Seal between an air drive's housing and its end caps; two per drive, 800 a year. Coordinates start midway between the cylinders, on the flat housing face.

The 33 mm cylinders, chamfered to 34.2 mm at the mouth, lie at (±31, 0), and 8 mm ducts at (54, ±5.5). The cap has air grooves 3 mm wide. One runs straight from the lower duct to the near cylinder. The other leaves the upper duct, follows a 22 mm radius round the near cylinder and then runs straight to the far one. The gasket's bed in the cap is 1.5 mm deep. It spans radii of 16.6 to 22 mm round each cylinder, and is 8.2 mm wide along the grooves and 12.4 mm round the ducts. All cap screws lie outside it.

The two air circuits alternate between 0 and 8 bar and mustn't leak into each other. Greased air, 5 to 60 °C.

The cap closes metal to metal, so the sheet's thickness alone sets the squeeze. NBR of 2 mm in a 1.5 mm bed is squeezed by a quarter, and NBR stands the grease.

Rubber doesn't compress; it moves sideways. Round each cylinder the land therefore runs only from 17.1 to 20.5 mm radius, which leaves 0.5 mm free inside and 1.5 mm outside. It starts at the edge of the mouth's chamfer, where the housing face is flat.

Along the grooves the strip is 7.6 mm wide. It roofs the 3 mm groove and seals with 2.3 mm on each side. Two 6 mm holes let the ducts through, with 5 mm of rubber between them.

One piece covers both cylinders and both circuits, so no joint needs aligning. It is laser cut from sheet, which follows the curved outline without a tool.

CAD program (FreeCAD, mm):

```python
"""Cap gasket."""

import math
import FreeCAD as App
import Part
from FreeCAD import Vector

BORE_D, BORE_Y = 33, 31  # cylinders, honed to Ra 0.4
DUCT_Y = 54
DUCT_Z = 5.5
GROOVE_W = 3
GROOVE_R = 22
GROOVE_END = 13.5
GASKET_T = 2
GASKET_PLAY = 0.3
BORE_LEAD = 0.6
GASKET_STRIP = 8.2
GASKET_LOBE = 12.4
GASKET_LAND = 3.4
SIDES = (-1, 1)


def plate(edges):
    return Part.Face(Part.Wire(edges)).extrude(Vector(0, 0, GASKET_T))


def disc(r, x, y=0):
    return Part.makeCylinder(r, GASKET_T, Vector(x, y, 0))


def groove_strips(width):
    """Strips along a cap's air grooves: one duct feeds the near cylinder, the other the far one."""
    start, leave = math.atan2(DUCT_Z, DUCT_Y - BORE_Y), math.pi - math.acos(GROOVE_R / (2 * BORE_Y))
    middle = (start + leave) / 2

    def on_arc(r, angle):
        return Vector(BORE_Y + r * math.cos(angle), r * math.sin(angle), 0)

    inner, outer = GROOVE_R - width / 2, GROOVE_R + width / 2
    along = Vector(-math.sin(leave), math.cos(leave), 0)
    across = Vector(math.cos(leave), math.sin(leave), 0) * (width / 2)
    end = Vector(-BORE_Y, 0, 0) - along * GROOVE_END

    # The square ends lie inside the duct lobe and the cylinder mouths
    far = plate([
        Part.Arc(on_arc(outer, start), on_arc(outer, middle), on_arc(outer, leave)).toShape(),
        Part.LineSegment(on_arc(outer, leave), end + across).toShape(),
        Part.LineSegment(end + across, end - across).toShape(),
        Part.LineSegment(end - across, on_arc(inner, leave)).toShape(),
        Part.Arc(on_arc(inner, leave), on_arc(inner, middle), on_arc(inner, start)).toShape(),
        Part.LineSegment(on_arc(inner, start), on_arc(outer, start)).toShape(),
    ])
    near_end = BORE_Y + GROOVE_END
    near = Part.makeBox(DUCT_Y - near_end, width, GASKET_T, Vector(near_end, -DUCT_Z - width / 2, 0))
    return [far, near]


def duct_lobe(width):
    """Upright slot round both ducts."""
    r = width / 2
    left, right = DUCT_Y - r, DUCT_Y + r
    return plate([
        Part.LineSegment(Vector(right, -DUCT_Z, 0), Vector(right, DUCT_Z, 0)).toShape(),
        Part.Arc(Vector(right, DUCT_Z, 0), Vector(DUCT_Y, DUCT_Z + r, 0), Vector(left, DUCT_Z, 0)).toShape(),
        Part.LineSegment(Vector(left, DUCT_Z, 0), Vector(left, -DUCT_Z, 0)).toShape(),
        Part.Arc(Vector(left, -DUCT_Z, 0), Vector(DUCT_Y, -DUCT_Z - r, 0), Vector(right, -DUCT_Z, 0)).toShape(),
    ])


def gasket_plate(play, inner_r, outer_r):
    """A cap gasket or its recess: narrow lands round cylinders, grooves and ducts, with every screw outside."""
    parts = groove_strips(GASKET_STRIP - 2 * play)
    parts.append(duct_lobe(GASKET_LOBE - 2 * play))
    parts += [disc(outer_r, s * BORE_Y) for s in SIDES]
    outline = parts[0].multiFuse(parts[1:]).removeSplitter()
    return outline.cut([disc(inner_r, s * BORE_Y) for s in SIDES])


mouth = BORE_D / 2 + BORE_LEAD
gasket = gasket_plate(GASKET_PLAY, mouth, mouth + GASKET_LAND)
gasket = gasket.cut([disc(GROOVE_W, DUCT_Y, t * DUCT_Z) for t in SIDES])

result = gasket.removeSplitter()
Part.show(result)
```
